When a standing wheelchair has its user upright, a small swivel caster under the front of the footplate helps to carry them. We need the bracket that holds it, 400 a year. The caster's M10 stem is the datum. It stands plumb, is 20 mm long above its 26 mm flange, and takes a lock nut that needs 11.4 mm. The footplate's front tube, 22 mm round steel, runs across with its axis 30 mm behind the stem, and its underside is the only place to fix to. Other casters share the load, but on an uneven floor this one may take 650 N. Its wheel touches down 28 mm from the stem, in any direction.

The worst moment comes when the wheel has swung forward: the 650 N then acts 58 mm ahead of the tube, giving 38 N m. The bracket must therefore be widest at the tube, while the stem needs little.

That makes a flat, rounded triangle of 5 mm S355, laser-cut and welded under the tube. At the tube's axis it is about 60 mm wide, with a modulus of 250 mm³, so the stress is 151 MPa, under half of yield. It runs just past the tube's rear side, so both sides can be welded.

At the front, a 16 mm radius surrounds a 10.4 mm hole and covers the caster's flange. Plate and nut together take 16.4 mm of the 20 mm stem, so the nut's locking insert is fully engaged. The rounded nose leaves nothing sharp ahead of the footplate.

CAD program (CadQuery, mm):

```python
"""Nose plate."""

from math import acos, atan2, cos, degrees, hypot, radians, sin
import cadquery as cq

PLATE = 5
NOSE_REACH = 30


def polar(radius, angle):
    return radius * cos(radians(angle)), radius * sin(radians(angle))


corner_x, corner_y, corner_r = -NOSE_REACH - 6, 26, 6
nose_r = 16
thickness = PLATE
hole_d = 10.4

# direction from the circle centres to the tangent points of the lower flank
flank = degrees(
    atan2(corner_y, -corner_x) - acos((corner_r - nose_r) / hypot(corner_x, corner_y))
)
dx, dy = polar(corner_r, flank)
mx, my = polar(corner_r, 270 + flank / 2)
nx, ny = polar(nose_r, flank)

result = (
    cq.Workplane("XY")
    .moveTo(corner_x - corner_r, -corner_y)
    .threePointArc((corner_x + mx, -corner_y + my), (corner_x + dx, -corner_y + dy))
    .lineTo(nx, ny)
    .threePointArc((nose_r, 0), (nx, -ny))
    .lineTo(corner_x + dx, corner_y - dy)
    .threePointArc((corner_x + mx, corner_y - my), (corner_x - corner_r, corner_y))
    .close()
    .extrude(thickness)
    .faces(">Z")
    .workplane(origin=(0, 0, 0))
    .hole(hole_d)
)
```
